The motor of a drone's rotor stands on a box that holds its speed controller, and the box stands on a clamp round the arm. Design the box; the lid is a separate part. Datum: the rotor's axis at the clamp's flat top, x outward along the arm.

- Clamp: flat 38 mm wide, from x = -48 to 47, with M3 threads at x = -36 and 40, y = ±15.
- Cable window in the clamp: 20 × 24 mm, centred at x = 25.
- Four M4 motor screws come down through the lid at x = ±12, y = ±21, and reach 8.5 mm below it.
- Two M3 screws rise into the lid at x = -73, y = ±21.
- Controller: 64 × 22 × 13 mm, centred at x = -20, with capacitors back to x = -74. Its leads are joined at the outer end.
- Loads: 216 N upward, 9 N m about the rotor's axis.
- Water jets (IPX5).
- Room: 58 mm wide, 24 mm high.
- 900 a year.

This box is both a housing and part of the rotor's load path, so I mill it in one piece from 6061 bar. Apart from screw holes, only the window and the lid's joint are then left to seal. It measures 125 × 52 × 21 mm, with 1.5 mm walls and a 2 mm floor.

The motor's screws enter four bosses that grow inward from the side walls and leave the middle free for the controller. Each screw takes 216 / 4 = 54 N of lift, and 9 N m / (4 × 24.2 mm) = 93 N from torque. The M4 threads are 11 mm deep and blind. Their holes end about 5 mm above the floor, so no water path opens there.

The inner end overhangs the clamp. The lid's two screws therefore go in from below, through solid corner posts, with 1 mm recesses for their heads. Four shallow notches interrupt the lower edges.

The part in CadQuery (millimetres):

```python
"""Controller case. Here z = 0 is the arm's axis, 22.5 below the clamp's flat top; x and y are as in the brief."""

import math
import cadquery as cq

CLEAR = {3: 3.4, 4: 4.5, 5: 5.5, 6: 6.6}  # clearance holes
PITCH = {3: 0.5, 4: 0.7, 5: 0.8, 6: 1}
INSIDE_R = 4.2  # upright corners of the case, its room and its window
POD_TO = 47
POD_TOP = 22.5
POD_WINDOW_X, POD_WINDOW = 25, (20, 24)  # the controller's leads and their plug pass here
CASE_FROM = -78
CASE_W = 52
CASE_H = 21
CASE_WALL, CASE_FLOOR = 1.5, POD_TOP + 2
CASE_SCREWS = [(x, y) for x in (-36, 40) for y in (-15, 15)]
MOTOR_SCREWS = [(x, y) for x in (-12, 12) for y in (-21, 21)]
CASE_BOSS, CASE_POST, MOTOR_THREAD = (9, 19), 9, 11
LID_SCREWS = [(-73, -21), (-73, 21)]  # from below, in the case's corners
CASE_NOTCH_X, CASE_NOTCH, CASE_CORNER_NOTCH_R = (-24, 23), (9, 3, 1), 3.2  # in its lower edges, and round those screws' heads
LID_Z = POD_TOP + CASE_H


def tapped(d, deep):
    """A blind tapped hole, down from the origin: the thread at its major diameter, then three pitches of the tap drill."""
    drill_r = (d - PITCH[d]) / 2
    drill_deep = deep + 3 * PITCH[d]
    point = drill_r * math.tan(math.radians(20))
    return (
        cq.Workplane("XZ")
        .polyline([
            (0, 0),
            (d / 2, 0),
            (d / 2, -deep),
            (drill_r, -deep),
            (drill_r, -drill_deep),
            (0, -drill_deep - point),
        ])
        .close()
        .revolve(360, (0, 0), (0, 1))
    )


def both(v):
    return (-v, v)


def rounded_blocks(points, length, width, r, z, height):
    """Blocks with rounded upright corners, centred on the points and standing on z."""
    return (
        cq.Workplane("XY", origin=(0, 0, z))
        .pushPoints(points)
        .rect(length, width)
        .extrude(height)
        .edges("|Z")
        .fillet(r)
    )


def case_outline(z, inset=0):
    return rounded_blocks(
        [((CASE_FROM + POD_TO) / 2, 0)],
        POD_TO - CASE_FROM - 2 * inset, CASE_W - 2 * inset, INSIDE_R, z, CASE_H,
    )


def in_room_corner(edge):
    c = edge.Center()
    return (
        c.x < POD_TO / 2 and abs(c.y) > CASE_W / 2 - CASE_WALL - 0.01
        or c.x < CASE_FROM + CASE_WALL + 0.01
    )


def make_controller_case():
    # a boss for each of the motor's screws
    bosses = rounded_blocks(
        [(x, math.copysign(CASE_W / 2, y)) for x, y in MOTOR_SCREWS],
        *CASE_BOSS, 4, CASE_FLOOR, CASE_H,
    )
    # a corner post for each of the lid's
    posts = rounded_blocks(
        [(CASE_FROM, y) for y in both(CASE_W / 2)],
        2 * CASE_POST, 2 * CASE_POST, 4, CASE_FLOOR, CASE_H,
    )
    room = (
        case_outline(CASE_FLOOR, CASE_WALL)
        .cut(bosses)
        .cut(posts)
        .edges("|Z")
        .filter(in_room_corner)
        .fillet(3.2)
    )
    case = case_outline(POD_TOP).cut(room)

    window = rounded_blocks(
        [(POD_WINDOW_X, 0)], *POD_WINDOW, INSIDE_R, POD_TOP, CASE_FLOOR - POD_TOP
    )
    screws = (
        cq.Workplane("XY", origin=(0, 0, POD_TOP))
        .pushPoints(CASE_SCREWS + LID_SCREWS)
        .circle(CLEAR[3] / 2)
        .extrude(CASE_H)
    )
    case = case.cut(window).cut(screws)

    thread = tapped(4, MOTOR_THREAD)
    for x, y in MOTOR_SCREWS:
        case = case.cut(thread.translate((x, y, LID_Z)))

    r = CASE_CORNER_NOTCH_R
    corner_notches = rounded_blocks(
        [(x - r, y + math.copysign(r, y)) for x, y in LID_SCREWS],
        4 * r, 4 * r, r, POD_TOP, CASE_NOTCH[2],
    )
    edge_notches = rounded_blocks(
        [(x, y) for x in CASE_NOTCH_X for y in both(CASE_W / 2)],
        CASE_NOTCH[0], 2 * CASE_NOTCH[1], 2.2, POD_TOP, CASE_NOTCH[2],
    )
    return case.cut(corner_notches).cut(edge_notches)


result = make_controller_case()
```
